A robot's light rods hang on balls like this one, which stands out sideways from an aluminium arm or platform and runs dry in a plastic cup with a 9.95 mm bore. The ball's centre lies 12 mm from a flat seat 10 mm across, with an M5 thread 12.5 mm deep behind it; the rod leans up to 44° either way from square to the stud and loads the ball with up to 450 N at work and 750 N in a jam. Twelve go into each robot, 1,200 a year, and the joint should have about 0.05 mm of play.

A dry plastic cup needs a hard, smooth ball that won't rust. The stud is turned in one piece from 420 stainless and hardened, and its ball is ground to 9.90 mm, whole over its pole.

The neck grows from 4.8 mm at the ball to about 6 mm at the collar, slim enough for the leaning cup. Near its thin end 750 N bends it with 750 × 5.2/10.9 = 360 MPa, well within hardened 420.

The 10 mm collar spreads the load on the soft aluminium. Tightened to 5.5 N m, or about 6 kN, the seat stays shut up to 6,000 × 1.64/12 = 820 N on the ball, so the thread isn't bent back and forth. The spanner flats, 8 mm across, end 1.2 mm above the seat and leave it a full ring. The M5 shank is 11 mm long, with a round-cornered relief under the collar.

The model, in build123d:

```python
"""Ball stud. The ball's centre is the origin, and the thread points down. The ball is ground whole, over its pole."""

import math
from build123d import *

SIDES = (1, -1)                             # of the stud: one spanner flat on each
PAIR = 64                                   # from ball to ball of a rod pair
PITCH = {4: 0.7, 5: 0.8, 6: 1, 8: 1.25, 10: 1.5, 12: 1.75}
RELIEF_R = 0.8                              # in the corners of the reliefs of hardened pieces
TIP_R = 5
TIP_W = 40
BOSS_D = 2 * TIP_R
BALL_D, NECK_D, NECK_FOOT_D, NECK_BLEND = 10, 4.5, 6, 1.2
STAND_OFF = (PAIR - TIP_W) / 2
STUD_COLLAR_D, STUD_COLLAR_L, STUD_FLATS, STUD_FLATS_L = BOSS_D, 3.7, 8, 2.5        # the flats end above the seat, which is a whole ring
STUD_M, STUD_L, STUD_RELIEF_D, STUD_RELIEF_L = 5, 11, 3.8, 2.4
BALL_PLAY = 0.1                             # against the plastic cup while it is loose, with a 10 mm bore; pressing it into the rod's end takes up half of this, and the rest stays as running play


def relief(d, start, length):
    """Half the section of a groove with round corners, down to that diameter."""
    with BuildSketch(Plane.XZ, mode=Mode.PRIVATE) as groove:
        with Locations((d / 2, start)):
            RectangleRounded(2 * d, length, RELIEF_R, align=(Align.MIN, Align.MIN))
    return groove.sketch_local


def stud_section():
    r, collar, start = (BALL_D - BALL_PLAY) / 2, STUD_COLLAR_L - STAND_OFF, PITCH[STUD_M] * 0.7
    root, foot = (NECK_D / 2, -math.sqrt(r ** 2 - NECK_D ** 2 / 4)), (NECK_FOOT_D / 2, collar)
    with BuildSketch(Plane.XZ) as half:
        with BuildLine():
            ThreePointArc((0, r), (r, 0), root)
            Polyline(root, foot, (STUD_COLLAR_D / 2, collar), (STUD_COLLAR_D / 2, -STAND_OFF), (STUD_M / 2, -STAND_OFF), (STUD_M / 2, start - STAND_OFF - STUD_L),
                     (STUD_M / 2 - start, -STAND_OFF - STUD_L), (0, -STAND_OFF - STUD_L), (0, r))
        make_face()
        fillet([half.vertices().sort_by_distance(p)[0] for p in (root, foot)], NECK_BLEND)
        fillet(half.vertices().sort_by_distance((STUD_M / 2, -STAND_OFF))[0], RELIEF_R)
        add(relief(STUD_RELIEF_D, -STAND_OFF - STUD_RELIEF_L, STUD_RELIEF_L), mode=Mode.SUBTRACT)
    return half.sketch


with BuildPart() as stud:
    revolve(stud_section(), Axis.Z)
    with Locations(*[(0, s * (STUD_FLATS + STUD_COLLAR_D) / 2, STUD_COLLAR_L - STAND_OFF) for s in SIDES]):
        Box(STUD_COLLAR_D, STUD_COLLAR_D, 2 * STUD_FLATS_L, mode=Mode.SUBTRACT)

result = stud.part
```
